When a drone's arm folds down by 90 degrees, its leads are drawn through the tube. That pull mustn't reach the plugs inside the body. Please design the piece that holds the leads at the tube's mouth.

The mouth is a round aluminium bore of 32 mm, 60 mm deep. Through it pass four power leads of 5 mm and two signal leads of 3 mm. One arm in four has a third signal lead of 3 mm, and I want a single version for all arms. Plugs may already be fitted to the leads, so they can't be threaded through. The pull is light but comes at every folding. The place is damp, and the leads get warm. Quantity: 600 a year.

Rubber can grip the leads and hold itself in the bore at once, with no fastener. EPDM stands damp and warmth, and a simple pressed moulding suits 600 a year.

The plug is a disc 8 mm thick and 32.4 mm across, so the 32 mm bore squeezes it by 0.2 mm all round. Each hole is smaller than its lead: 4.5 mm for power and 2.6 mm for signals. The four power holes sit in a square, 9 mm apart, which leaves 4.5 mm of rubber between them. Three signal holes lie 11 mm from the centre. The third stays empty in most arms.

From every hole a slit 1.5 mm wide runs out to the rim. A lead with its plug on is laid in from the side, and the slits narrow as the disc is pushed home. All slits and holes run straight through, so the mould opens without side cores.

With holes of the leads' own diameters, the disc wouldn't surely grip them. The squeeze shortens its rim by 1.3 mm, which the seven slits take up with 0.18 mm each, and the holes further in close by less than 0.1 mm. A moulded hole can come out wider than that, and its lead would then slip and pull on its plug. So the power holes are 0.5 mm smaller than their leads and the signal holes 0.4 mm. One that comes out 0.2 mm too wide is still 0.3 or 0.2 mm smaller than its lead. The leads also press the disc against the bore.

The model, in CadQuery:

```python
"""Tube grommet. It grips the leads, so that folding doesn't pull on their plugs."""

import cadquery as cq

INSERT_BORE = 32
POWER_HOLE = 4.5  # grips a lead of 5
SIGNAL_HOLE = 2.6  # grips a lead of 3
COMB_T, COMB_SQUEEZE, COMB_SLIT = 8, 0.2, 1.5  # the grommet that grips them
TUBE_POWER, TUBE_SIGNAL = 4.5, 11  # where the leads lie in a tube's mouth, off its axis


def tube_grommet_sketch():
    """The plug seen along the tube, with a hole for each lead and a slit to lay it in by. The tube's y and z are the sketch's x and y."""
    power = [(sy * TUBE_POWER, sz * TUBE_POWER, 90 - 90 * sz) for sy in (1, -1) for sz in (1, -1)]
    plug = cq.Sketch().circle(INSERT_BORE / 2 + COMB_SQUEEZE)
    for d, holes in ((POWER_HOLE, power), (SIGNAL_HOLE, [(TUBE_SIGNAL, 0, -90), (-TUBE_SIGNAL, 0, 90), (0, TUBE_SIGNAL, 0)])):
        leads = [cq.Location((y, z, 0), (0, 0, 1), way) for y, z, way in holes]
        slits = [lead * cq.Location((0, INSERT_BORE / 2, 0)) for lead in leads]
        plug = plug.push(leads).circle(d / 2, mode="s").reset()
        plug = plug.push(slits).rect(COMB_SLIT, INSERT_BORE, mode="s").reset()
    return plug.clean()


result = cq.Workplane("XY").placeSketch(tube_grommet_sketch()).extrude(COMB_T)
```
